Background: in a delivery robot, the deck with everything above it stands on four supports over the base plate. This is one of them; the yearly need is 8,000.

- The base plate's top and the deck's underside are 81 mm apart and parallel.
- Each plate has a 6.6 mm hole on the support's axis, for an M6 screw from outside. The screws reach 8 and 9 mm past the plates.
- Load: 140 N along the axis, and 10 N sideways at the deck. The support may also be pulled when people lift the robot by its body.
- A drain tube, 11 mm thick, stands 22 mm from the axis of one support.
- Indoors, dry.

Only the length matters to the neighbours: all four must be equally long, or the deck rocks. Turning faces both ends square to the axis, and a plain round bar of 6061-T6 needs little else, which suits 8,000 a year.

The bar is 14 mm thick, inside the room beside the drain tube. With 0.5 mm chamfers its end still bears on a ring from the 6.6 mm hole out to 13 mm. The area is about 98 mm², so 140 N presses with 1.4 MPa. Held at both ends, the 10 N side load bends it with 10 x 81 / 2 = 405 N mm, under 2 MPa.

Each end has an M6 thread 12 mm deep in a hole drilled 16 mm deep. The screws use 8 and 9 mm of it, so they cannot bottom. Both ends are alike, so the pillar cannot be fitted upside down.

CAD program (CadQuery, mm):

```python
"""Deck pillar."""

import math
import cadquery as cq

PITCH = {3: 0.5, 4: 0.7, 5: 0.8, 6: 1, 8: 1.25}
BASE_Z = 100
BASE_T = 8
DECK_Z = 189
BASE_TOP = BASE_Z + BASE_T
DECK_PILLAR_D = 14

DECK_PILLAR_L = DECK_Z - BASE_TOP
PILLAR_THREAD = {4: (9, 13), 6: (12, 16)}  # depth of thread and of its drilled hole


def pillar(diameter, length, thread, edge=0.5):
    """A turned piece, tapped in both ends."""
    (tap, drill), core = PILLAR_THREAD[thread], (thread - PITCH[thread]) / 2
    bore = (
        cq.Workplane("XZ")
        .polyline([
            (0, 0),
            (thread / 2, 0),
            (thread / 2, tap),
            (core, tap),
            (core, drill),
            (0, drill + core / math.tan(math.radians(59))),
        ])
        .close()
        .revolve(360, (0, 0, 0), (0, 1, 0))
    )
    return (
        cq.Workplane("XY")
        .circle(diameter / 2)
        .extrude(length)
        .faces("<Z or >Z")
        .edges()
        .chamfer(edge)
        .cut(bore)
        .cut(bore.mirror("XY", (0, 0, length / 2)))
    )


def make_deck_pillar():
    return pillar(DECK_PILLAR_D, DECK_PILLAR_L, 6)


result = make_deck_pillar()
```
